- Job: the circuit board of a 14.5 g quadcopter, which is also the frame that holds its four motors. Ten a year.
- Datum: board centre; front is -y.
- Motors: plain cans 6.0 mm across, upright, at the corners of a 32 mm square. They are pushed in and held without glue, and a holder below grips each can with up to 4 N. When the core comes out of that holder, the motors must stay in the board.
- Cover: four 1.2 mm screws from below, 11.6 mm from the centre on the lines to the motors.
- Parts near the front edge: a charging socket 7.65 mm wide over its tabs, mouth at y = -9.2, and below it a switch 9 mm wide, face at y = -9.4.
- Rotor wash blows down past the board.
- Leads: twelve come up from below and are soldered on top. Each motor has two, 0.4 mm thick, 17.7 mm from the centre and 0.7 mm to either side of the line to the motor. The battery's two are 0.7 mm thick, at x = 6.1 and -6.1, y = -4.7. The thermistor's, at (-5.8, 9), and the antenna, at (7.9, 4.2), are 0.3 mm thick.
- Landing load: 0.7 N at each motor, across the board.

Making the board the frame saves a separate set of arms. I use glass epoxy, 0.8 mm thick, etched and routed by a board maker.

The outline is an X: a disc with four hollows of 14.6 mm radius, which opens most of the air below the rotors. The waist stands 9.7 mm from the centre, enough for socket and switch. The arms narrow to 5.2 mm. The screw holes are 1.5 mm, and the landing stress is highest there: 0.7 N at 11 mm over a net 5.9 x 0.8 mm section gives about 12 MPa, which is low for this material.

Each arm ends in an eye 8.5 mm across with a 5.85 mm hole and a 1 mm slit facing outward. The 6 mm can springs it open by 0.15 mm. I estimate 7 N of grip at that size, above the holder's 4 N. A loose eye could fall short, so each board needs a pull test.

Without holes, none of the twelve leads could reach its joint on top. So the board has plated holes at the places in the brief: 0.9 mm for the two battery leads and 0.5 mm for the other ten, measured after plating. The motor leads' holes leave 4.2 mm of the arm's width, where landing gives about 8 MPa, still less than at the screws.

The model, in build123d:

```python
"""Flight board. The X-shaped board is the drone's frame; each arm ends in a slit eye that grips a motor."""

import math
from build123d import *

MOTOR_PITCH = 32
HALF_PITCH = MOTOR_PITCH / 2
MOTOR_R = HALF_PITCH * math.sqrt(2)
MOTOR_D = 6
GRIP_D = 5.85
WAIST, FLANK_R = 9.7, 14.6
POD_R = 4.25
SCREW_R = 11.6
SCREW_HOLE = 1.5
MOTOR_PAD_R, MOTOR_PAD_PITCH = 17.7, 1.4
BATTERY_PADS = [(6.1, -4.7), (-6.1, -4.7)]
THERMISTOR_PAD, ANTENNA_PAD = (-5.8, 9), (7.9, 4.2)
LEAD_HOLE, BATTERY_HOLE = 0.5, 0.9  # sizes after plating
BOARD_T, EYE_SLIT = 0.8, 1
ON_FLOOR = (Align.CENTER, Align.CENTER, Align.MIN)

with BuildPart() as board:
    with BuildSketch():
        Circle(MOTOR_R)
        with PolarLocations(WAIST + FLANK_R, 4):
            Circle(FLANK_R, mode=Mode.SUBTRACT)
    extrude(amount=BOARD_T)
    with PolarLocations(MOTOR_R, 4, 45):
        Cylinder(POD_R, BOARD_T, align=ON_FLOOR)
        Hole(GRIP_D / 2)
        Box(MOTOR_D, EYE_SLIT, BOARD_T, align=(Align.MIN, Align.CENTER, Align.MIN), mode=Mode.SUBTRACT)
    with PolarLocations(SCREW_R, 4, 45):
        Hole(SCREW_HOLE / 2)
    # The leads come up through plated holes and are soldered on top
    with PolarLocations(MOTOR_PAD_R, 4, 45), Locations((0, MOTOR_PAD_PITCH / 2), (0, -MOTOR_PAD_PITCH / 2)):
        Hole(LEAD_HOLE / 2)
    with Locations(THERMISTOR_PAD, ANTENNA_PAD):
        Hole(LEAD_HOLE / 2)
    with Locations(*BATTERY_PADS):
        Hole(BATTERY_HOLE / 2)

result = board.part
```
